Two of these parts hang a screw actuator between the rear links of a crawler's camera lift.

Positions are given as (off, s): s along the link from its lower pivot, off square to it.

- Link: its inner face is 60 mm from the centreline, and it is 22 mm wide about off 0. It has M6 clearance holes at s 185 and 250, whose screws reach about 10 mm past that face.
- Actuator's gear case: its side face is 47 mm from the centreline, over off 47 to 69 and s 100 to 122. M5 threads at (52, 105) and (64, 117); 5 mm dowels, 8 mm proud, at (52, 117) and (64, 105).
- A cross tie, 12 mm in diameter, with 0.5 mm chamfers and M5 threads at its ends, meets the inner face at (24, 172).
- Worst load on the pair, with the lift folded: 725 N along the link toward the pivot and 650 N square to it toward the link, both acting at (88, 5), 6 mm to one side of the centreline.
- Used under water. 80 a year, left and right.

Link and gear case leave a gap of 13 mm, so the part is a 13 mm plate of aluminium 6061-T6, milled to outline and anodised.

A foot lies along the link with two tapped M6 holes, 65 mm apart, and two dowel holes between them. From it a neck rises to a head that covers the gear case's face. The neck is 22 mm wide at its narrowest, near s = 160. There the two forces add to 725 × 0.061 + 650 × 0.155 = 145 N m, and the nearer plate takes 56% of it, 81 N m. With a section modulus of 13 × 22² / 6 = 1,049 mm³ that gives about 77 MPa, which 6061-T6 carries with a margin above three. Radii of 8 mm ease the corners on both sides.

On the gear case, dowels take the shear and the M5 screws only clamp.

The foot needs dowels too, for with screws alone the joint slips. The worst load puts (725 × 0.088 + 650 × 0.245) × 0.56 / 0.065 = 1,900 N across the lower M6 screw, which clamps with about 6 kN and so holds only about 1 kN by friction. The screw won't shear, but the foot can shift by 0.3 mm in the link's clearance holes. So the foot has holes for two 5 mm dowels, at (0, 200) and (0, 238). With no help from friction, the lower dowel takes (725 × 0.088 + 650 × 0.233) × 0.56 / 0.038 = 3,200 N. That is about 160 MPa of shear in the dowel and, over 8 mm of depth, 80 MPa on its hole in the plate, and both carry it. The link's designer is asked for the dowels: 5 x 16, pressed 8 mm deep into the link's inner face at the same two places.

Every hole goes straight through and is the same on both faces, so that one part serves left and right, and 80 a year come from one program. The tie's hole is a plain one of 5.5 mm, for a button-head M5 x 20 on the outer face, whose head clears the link by 8 mm. Countersinks on both faces would take away the tie's seat: each is 11.2 mm wide, and the flat of the tie's end only 11 mm.

The part in CadQuery (millimetres):

```python
"""Cheek. The same on both faces, so that it serves either side.

y is off and z is s; x = 0 is the left part's inner face, 47 mm from the centreline.
"""

import cadquery as cq

CLEAR = {2: 2.4, 2.5: 2.9, 3: 3.4, 4: 4.5, 5: 5.5, 6: 6.6, 8: 8.4}
CHEEK_S, CHEEK_X, CHEEK_TIE = (185, 250), (47, 60), (24, 172)
BRIDGE_SCREWS, BRIDGE_DOWELS = [(52, 105), (64, 117)], [(52, 117), (64, 105)]
FOOT_DOWELS = [(0, 200), (0, 238)]  # pressed into the link


def slab(points, thickness):
    """Extrudes an outline (drawn as y, z) along x; a third number rounds that corner."""
    body = cq.Workplane("YZ").polyline([p[:2] for p in points]).close().extrude(thickness)
    for y, z, r in points:
        corner = cq.selectors.NearestToPointSelector((thickness / 2, y, z))
        body = body.edges(corner).fillet(r)
    return body


t = CHEEK_X[1] - CHEEK_X[0]
result = (
    slab([(-9, 260, 6), (-9, 176, 6), (16, 162, 8), (16, 86, 4), (38, 86, 4), (40, 99, 5), (70, 99, 4), (70, 128, 6), (38, 150, 8), (38, 188, 12), (12, 208, 10), (9, 260, 6)], t)
    .copyWorkplane(cq.Workplane("YZ", origin=(t, 0, 0)))
    .pushPoints([(0, s) for s in CHEEK_S]).hole(6)
    .pushPoints(BRIDGE_SCREWS + [CHEEK_TIE]).hole(CLEAR[5])
    .pushPoints(BRIDGE_DOWELS + FOOT_DOWELS).hole(5.02)
    .pushPoints([(27, s) for s in (115, 131, 147)]).hole(7)
)
```
